- Ties a servo motor to a pulley housing. Datum: drive-shaft axis on the housing's face; x toward the motor, z up.
- Housing: M5 threads at x ±18, z ±21; 4 mm pins at x ±27, z 0. A bearing's 40 mm outer ring ends at this face and must be kept in. A 29 mm pulley hub turns from 11.25 mm out.
- Motor: 60 mm square flange, its face 4 mm out from the datum face, nominal axis x 76.5. Pilot 50 x 3 mm, four M5 screws on a 70 mm circle, threaded into two upright nut bars, 58 x 10 x 6 mm, which lie on the plate's outer face and slide with the motor. It must slide 5 mm inward and 2.5 mm outward to set a belt.
- Belt pull: up to 307 N between the shafts, 27.5 mm out.
- Belt cover: 158 x 70 mm, centred at x 44. M3 standoffs at x -29 and 117, z -27. Tongues 8 x 1.2 mm at x -17 and 105, underside z 29.8, clamped from above.
- 300 a year.

One plate holds both shafts' distance, closes the bearing seat and backs the belt cover, so its outline is the cover's, 158 x 70 mm. It is milled from both faces in 6061, 12 mm thick.

The motor's flange lies in a recess 4 mm deep and 61 mm high. The recess is 73 mm long, which leaves the flange room to slide. The pilot and the four screws pass through slots with 7.5 mm of travel, in the 8 mm that remain.

At the drive shaft a 34 mm bore covers the outer ring's edge by 3 mm and clears the turning hub by 2.5 mm. The housing's screws sink into counterbores. Of the two pin holes one is round and locates, and the other is a short slot, so scatter in the pins' distance does not jam the plate.

Two slots, 7 mm deep, take the cover's tongues, with M3 threads above them for set screws. The fits and threads are masked for anodising.

CAD program (build123d, mm):

```python
"""Motor plate. It closes the far bearing seat, and the 60 frame motor slides in its recess."""

import math
from typing import NamedTuple
from build123d import *

FACE_CHAMFER = 0.8
DOWEL_D = 4
DOWEL_L = 12
DOWEL_DEPTH = DOWEL_L / 2
DOWEL_ROOM, DOWEL_LEAD_IN = DOWEL_DEPTH + 0.5, 0.3  # in the piece that slips over a pair of dowels
DOWEL_SLOT_W, DOWEL_SLIDE = DOWEL_D + 0.05, 1  # the second of the pair stands in a slot
DRIVE_X = 582
MOTOR_X = 658.5
BOX_X, BOX_L, BOX_H = 547, 158, 70
PLATE_T = 12
BOX_MID = BOX_X + BOX_L / 2
RECESS_X, RECESS_L, RECESS_H, RECESS_DEPTH, RECESS_R = 660, 73, 61, 4, 3.2
PLATE_SCREWS = [(x, z) for x in (-18, 18) for z in (-21, 21)]
PLATE_DOWELS = [(x, 0) for x in (-27, 27)]
PLATE_SCREW_SEAT, PLATE_BORE = 5.5, 34
MOTOR_SLIDE_IN, MOTOR_SLIDE_OUT = 5, 2.5
BOX_T = 1.2
LUG_SCREW_PITCH = 117
LUG_SCREW_Y = 7
LUG_PITCH = LUG_SCREW_PITCH + 5  # the tongues pass the short belt as the cover comes off
LUG_OFFSET = 2.8
LUG_SLOT_L, LUG_SLOT_H, LUG_SLOT_DEPTH = 11, 2, 7
TONGUE_Z = BOX_H / 2 - 2 * BOX_T - LUG_OFFSET  # its inner face, from the axis
LUG_SLOT_Z = TONGUE_Z + LUG_SLOT_H / 2
STANDOFFS = [(x, -27) for x in (-73, 73)]  # from the box's middle; the cover's lower edge is screwed to them
STANDOFF_THREAD_L = 6
MOTOR_PILOT_D = 50
MOTOR_PCD = 70
MOTOR_SCREW_OUT = MOTOR_PCD / math.sqrt(8)
MOTOR_SCREWS = [(a * MOTOR_SCREW_OUT, b * MOTOR_SCREW_OUT) for a in (-1, 1) for b in (-1, 1)]
PITCH = {3: 0.5, 4: 0.7, 5: 0.8, 6: 1, 8: 1.25}
CLEARANCE = {3: 3.4, 4: 4.5, 5: 5.5}
COUNTERBORE = {3: 6, 4: 8, 5: 9.5}
SUNK_HEAD = 2.24  # ISO 10642: head over thread diameter
UP = (0, 0, 1)
NEAR = (0, -1, 0)
FAR = (0, 1, 0)
SIDES = (-1, 1)
UNDER = (Align.CENTER, Align.CENTER, Align.MAX)


class Holes(NamedTuple):
    """Like holes in one face: their mouths, the way that face looks, and the drill's size and depth."""
    at: list
    way: tuple
    d: float
    depth: float
    through: bool = False
    thread: float = 0
    fit: float = 0  # reamed to this size
    length: float = 0  # of thread or fit
    seat_d: float = 0
    seat: float = 0
    sink: float = 0  # diameter of a 90 degree countersink


def tapped(at, way, size, length, through=False):
    return Holes(at, way, size - PITCH[size], length + 3 * PITCH[size] * (not through), through, thread=size, length=length)


def reamed(at, way, d, length, through=False, pilot=1, lead_in=DOWEL_LEAD_IN, under=0):
    """A blind one is drilled deeper by pilot; one that grips its pin is reamed under size."""
    return Holes(at, way, d - 0.2, length + pilot * (not through), through, fit=d - under, length=length, sink=d + 2 * lead_in if lead_in else 0)


def cleared(at, way, size, depth, seat=0, sunk=False):
    return Holes(at, way, CLEARANCE[size], depth, True, seat_d=COUNTERBORE[size] if seat else 0, seat=seat, sink=SUNK_HEAD * size * sunk)


class DowelSlot(NamedTuple):
    """A short blind slot: the middle of its mouth, the way that face looks, and the way it runs."""
    at: tuple
    way: tuple
    along: tuple


def hole_and_slot(at, way):
    """For two ISO 2338 dowels. An H7 hole locates the piece; a slot that points at it only clocks it, so their distance may scatter."""
    first, second = at
    return reamed([first], way, DOWEL_D, DOWEL_ROOM), DowelSlot(second, way, tuple((Vector(second) - Vector(first)).normalized()))


def dowel_slot(slot):
    """The room of a slot, with its lead-in."""
    mouth = Plane(origin=slot.at, x_dir=slot.along, z_dir=slot.way)
    with BuildPart() as room:
        with BuildSketch(mouth):
            SlotCenterToCenter(DOWEL_SLIDE, DOWEL_SLOT_W + 2 * DOWEL_LEAD_IN)
        extrude(amount=-DOWEL_LEAD_IN, taper=45)
        with BuildSketch(mouth):
            SlotCenterToCenter(DOWEL_SLIDE, DOWEL_SLOT_W)
        extrude(amount=-DOWEL_ROOM)
    return room.part


def facing(way, points):
    """Places whose z axis points that way."""
    return [Location(Plane(origin=p, x_dir=(0, 1, 0) if way[0] else (1, 0, 0), z_dir=way)) for p in points]


def drill(*patterns):
    """Cuts the holes into the part that is being built."""
    for holes in patterns:
        with Locations(*facing(holes.way, holes.at)):
            for d, depth in ((holes.d, holes.depth), (holes.thread or holes.fit, holes.length), (holes.seat_d, holes.seat)):
                if d:
                    Cylinder(d / 2, depth, align=UNDER, mode=Mode.SUBTRACT)
            if holes.sink:
                Cone(holes.d / 4, holes.sink / 2, holes.sink / 2 - holes.d / 4, align=UNDER, mode=Mode.SUBTRACT)


MOTOR_PLATE_HOLES = cleared([(x, PLATE_T, z) for x, z in PLATE_SCREWS], FAR, 5, PLATE_T, seat=PLATE_SCREW_SEAT)
MOTOR_PLATE_DOWEL, MOTOR_PLATE_SLOT = hole_and_slot([(x, 0, z) for x, z in PLATE_DOWELS], NEAR)
MOTOR_PLATE_STANDOFF_HOLES = tapped([(BOX_MID - DRIVE_X + x, PLATE_T, z) for x, z in STANDOFFS], FAR, 3, STANDOFF_THREAD_L + 1)
LUG_X = [BOX_MID - DRIVE_X + end * LUG_PITCH / 2 for end in SIDES]
MOTOR_PLATE_LUG_HOLES = tapped([(BOX_MID - DRIVE_X + end * LUG_SCREW_PITCH / 2, LUG_SCREW_Y, BOX_H / 2) for end in SIDES], UP, 3,
                               BOX_H / 2 - TONGUE_Z - LUG_SLOT_H, through=True)
PILOT_SLOT_W = MOTOR_PILOT_D + 0.1
MOTOR_SLOT_X, MOTOR_SLOT_L = MOTOR_X - DRIVE_X + (MOTOR_SLIDE_OUT - MOTOR_SLIDE_IN) / 2, MOTOR_SLIDE_IN + MOTOR_SLIDE_OUT

with BuildPart() as plate:
    with Locations((BOX_MID - DRIVE_X, PLATE_T / 2, 0)):
        Box(BOX_L, PLATE_T, BOX_H)
    chamfer(plate.faces().sort_by(Axis.Y)[0].edges(), FACE_CHAMFER)
    with BuildSketch(Plane.XZ):
        with Locations((RECESS_X - DRIVE_X, 0)):
            RectangleRounded(RECESS_L, RECESS_H, RECESS_R)
    extrude(amount=-RECESS_DEPTH, mode=Mode.SUBTRACT)
    with BuildSketch(Plane.XZ):
        Circle(PLATE_BORE / 2)
        with Locations((MOTOR_SLOT_X, 0)):
            SlotCenterToCenter(MOTOR_SLOT_L, PILOT_SLOT_W)
            with Locations(*MOTOR_SCREWS):
                SlotCenterToCenter(MOTOR_SLOT_L, CLEARANCE[5])
    extrude(amount=-PLATE_T, mode=Mode.SUBTRACT)
    with BuildSketch(Plane.XZ.offset(-PLATE_T)):
        with Locations(*[(x, LUG_SLOT_Z) for x in LUG_X]):
            SlotOverall(LUG_SLOT_L, LUG_SLOT_H)
    extrude(amount=LUG_SLOT_DEPTH, mode=Mode.SUBTRACT)
    drill(MOTOR_PLATE_HOLES, MOTOR_PLATE_DOWEL, MOTOR_PLATE_LUG_HOLES, MOTOR_PLATE_STANDOFF_HOLES)
    add(dowel_slot(MOTOR_PLATE_SLOT), mode=Mode.SUBTRACT)

result = plate.part
```
